This carriage joins an actuator's guide block and ball nut to a tool plate outside its cover. Heights are from the 32 mm wide block's top, with M3 threads on 40 x 25 mm. The nut's 22 mm body enters 27 mm from the tail side, 13 mm up, with M4 screws on a 32 mm circle, 30 degrees from horizontal. Its nipple, 4 mm beyond, takes a 12 mm nozzle sideways. The 12 mm screw runs on through the carriage, and an acetal dust ring, 16 mm across and 8 mm long, snaps in round it from the motor side. The tool plate sits at 37 mm on M5 screws, 40 x 68 mm, and 3 mm dowels 68 mm apart. The cover is 54 mm wide, its underside 33 mm up and its top 35 mm; the gap below it runs from 5 to 19.5 mm, and the channel is 40 mm wide. A sensor flag needs M3 threads 14 mm apart, 16.5 mm up. Thrust is 1,000 N; two bumpers on 6.1 mm stems, 14.5 mm off the axis, hit the motor end with 3.1 kN. 1,200 a year.

Hump, wings and pads all run along the travel, so I slice the saddle 60 mm long from a 6061-T6 extrusion. The guide block's seat is milled first and is the datum for the pads and the nut's bore. A 1.5 mm shoulder beside it squares the saddle to the block.

The wings are 11.5 mm thick, which leaves 1.5 mm above and below in the gap. The pads are 10 mm wide and stand 2 mm clear of the cover. The nut's 22 H7 seat is 28 mm deep.

The guide screws go down from the top in deep counterbores that leave 3 mm of metal, so their heads lie under the curve of the nut's body. The price is that the nut must come out before the pair beside it can be removed. A 3 mm deep relief in one wing's end lets the grease nozzle reach the nipple. Two 6 mm holes in the motor-side face take the bumpers' stems.

CAD program (CadQuery, mm):

```python
"""Saddle. x points to the tail and y to the far side; z = 0 lies 22 mm below the guide block's top."""

from math import cos, radians, sin
import cadquery as cq

AXIS_Z = 35
EDGE = 0.3  # broken edges
LEAD_IN = 0.5  # at the mouths of seats
CLEARANCE = {1.6: 1.8, 2.5: 2.9, 3: 3.4, 4: 4.5}  # ISO 273 medium
PITCH = {1.6: 0.35, 2.5: 0.45, 3: 0.5, 4: 0.7, 5: 0.8}
COUNTERBORE = {3: 6, 4: 7.5}
DOWEL_D = 3
RAIL_Z = 6
GUIDE_W = 32
GUIDE_H = 16
GUIDE_HOLES = (40, 25)
SADDLE_Z = RAIL_Z + GUIDE_H
SADDLE_L = 60
SADDLE_W = 78
PAD_W = 10
PAD_Z = 59
WING_LOW_Z, WING_TOP_Z, WING_CHAMFER, WING_R = 28.5, 40, 6.5, 3
HUMP_W, HUMP_Z, KEEL_W, SHOULDER_H = 42, 51, 37, 1.5  # the middle, under the cover and in the channel
PAD_HOLE_PITCH, PAD_THREAD, PAD_DOWEL_DEPTH = 20, 10, 6  # the tool's M5 threads and 3 H7 dowel holes
PAD_ROWS = SADDLE_W - PAD_W
SADDLE_SCREW_Z = 25  # the heads lie below the nut's body
NOZZLE_WAY_W, NOZZLE_WAY_Y, NOZZLE_WAY_DEPTH = 14, 24, 3  # in the far wing's end, for a grease nozzle up to 12 across
SADDLE_BORE = 14
BUSH_D = 16
BUSH_L = 8
BUSH_GROOVE_D = 16.8
BUSH_GROOVE_W = 2
BUSH_SEAT_DEPTH = BUSH_L + LEAD_IN
NUT_D = 22
NUT_L = 27
NUT_PCD = 32
NUT_THREAD = 9.2
NUT_HOLES = [(NUT_PCD / 2 * cos(radians(a)), NUT_PCD / 2 * sin(radians(a))) for a in (30, 150, 210, 330)]
NUT_SEAT_DEPTH = NUT_L + 1
STEM_HOLE = 6
STEM_DEPTH = 4.5
SADDLE_BUMPER_Y = 14.5
FLAG_SCREW_Z = 38.5
FLAG_SCREW_PITCH = 14
FLAG_THREAD = 6


def mirrored(half):
    """A closed outline from its right half."""
    return half + [(-u, v) for u, v in reversed(half)]


def near(points):
    """Test for lengthwise edges that pass through the points or their mirror images."""
    return lambda e: any(abs(abs(e.Center().y) - abs(u)) + abs(e.Center().z - w) < 1e-4 for u, w in points)


def placed(cutter, places):
    """The cutter at each of the places on a workplane, z pointing out of the face."""
    return places.eachpoint(lambda loc: cutter.moved(loc), True)


def drill_depth(size, thread):
    """Full-diameter depth of the tap drill under a blind thread."""
    return thread + 2 * PITCH[size]


def tapped_hole(size, thread):
    """Cutter for a blind metric thread, with its tap drill below."""
    core, depth = (size - PITCH[size]) / 2, drill_depth(size, thread)
    outline = [(0, 0), (size / 2, 0), (size / 2, -thread), (core, -thread), (core, -depth), (0, -depth - 0.6 * core)]
    return cq.Workplane("XZ").polyline(outline).close().revolve(360, (0, 0, 0), (0, 1, 0)).val()


def seat(d, depth, lead_in=LEAD_IN):
    """Cutter for a flat-bottomed seat with a lead-in."""
    outline = [(0, 0), (d / 2 + lead_in, 0), (d / 2, -lead_in), (d / 2, -depth), (0, -depth)]
    return cq.Workplane("XZ").polyline(outline).close().revolve(360, (0, 0, 0), (0, 1, 0)).val()


def saddle_blank():
    """Hump, wings and pads."""
    keel, hump, side = KEEL_W / 2, HUMP_W / 2, SADDLE_W / 2
    gutter = [(side - PAD_W, WING_TOP_Z), (hump, WING_TOP_Z)]
    cheek = [(side - WING_CHAMFER, WING_LOW_Z), (side, WING_LOW_Z + WING_CHAMFER)]
    outline = mirrored([(keel, SADDLE_Z), (keel, WING_LOW_Z), *cheek, (side, PAD_Z), (side - PAD_W, PAD_Z), *gutter, (hump, HUMP_Z)])
    blank = (
        cq.Workplane("YZ", origin=(-SADDLE_L / 2, 0, 0))
        .polyline(outline)
        .close()
        .extrude(SADDLE_L)
    )
    blank = blank.edges("|X").filter(near(gutter + cheek)).fillet(WING_R)
    blank = blank.edges("|X").filter(near([(keel, WING_LOW_Z), (hump, HUMP_Z)])).fillet(1)
    # reference shoulder for the guide block
    shoulder = cq.Workplane("XY", origin=(-SADDLE_L / 2, -keel, SADDLE_Z - SHOULDER_H)).box(
        SADDLE_L, keel - GUIDE_W / 2, SHOULDER_H, centered=False
    )
    return blank.union(shoulder)


tail = cq.Workplane("YZ", origin=(SADDLE_L / 2, 0, AXIS_Z))
head = cq.Workplane("ZY", origin=(-SADDLE_L / 2, 0, AXIS_Z))
pads = cq.Workplane("XY", origin=(0, 0, PAD_Z))
near_side = cq.Workplane("XZ", origin=(0, -SADDLE_W / 2, FLAG_SCREW_Z))

saddle = saddle_blank()
saddle = saddle.cut(placed(seat(NUT_D, NUT_SEAT_DEPTH), tail))  # 22 H7, the pilot for the ball nut's body
saddle = saddle.copyWorkplane(tail).circle(SADDLE_BORE / 2).cutBlind(-SADDLE_L)
saddle = saddle.cut(placed(seat(BUSH_D, BUSH_SEAT_DEPTH), head))
saddle = (
    saddle.copyWorkplane(head.workplane(offset=-BUSH_SEAT_DEPTH))
    .circle(BUSH_GROOVE_D / 2)
    .cutBlind(BUSH_GROOVE_W)
)
saddle = saddle.cut(placed(tapped_hole(4, NUT_THREAD), tail.pushPoints(NUT_HOLES)))
saddle = (
    saddle.copyWorkplane(cq.Workplane("XY", origin=(0, 0, HUMP_Z)))
    .rarray(*GUIDE_HOLES, 2, 2)
    .cboreHole(CLEARANCE[3], COUNTERBORE[3], HUMP_Z - SADDLE_SCREW_Z)
)
saddle = saddle.cut(placed(tapped_hole(5, PAD_THREAD), pads.rarray(2 * PAD_HOLE_PITCH, PAD_ROWS, 2, 2)))
saddle = saddle.cut(
    placed(seat(DOWEL_D, PAD_DOWEL_DEPTH, EDGE), pads.pushPoints([(0, side * PAD_ROWS / 2) for side in (-1, 1)]))
)
saddle = saddle.cut(
    placed(tapped_hole(3, FLAG_THREAD), near_side.pushPoints([(side * FLAG_SCREW_PITCH / 2, 0) for side in (-1, 1)]))
)
saddle = saddle.cut(
    placed(seat(STEM_HOLE, STEM_DEPTH, EDGE), head.pushPoints([(0, side * SADDLE_BUMPER_Y) for side in (-1, 1)]))
)
saddle = (
    saddle.copyWorkplane(cq.Workplane("YZ", origin=(SADDLE_L / 2, SADDLE_W / 2, AXIS_Z)))
    .slot2D(2 * (SADDLE_W / 2 - NOZZLE_WAY_Y) + NOZZLE_WAY_W, NOZZLE_WAY_W)
    .cutBlind(-NOZZLE_WAY_DEPTH)
)

result = saddle
```
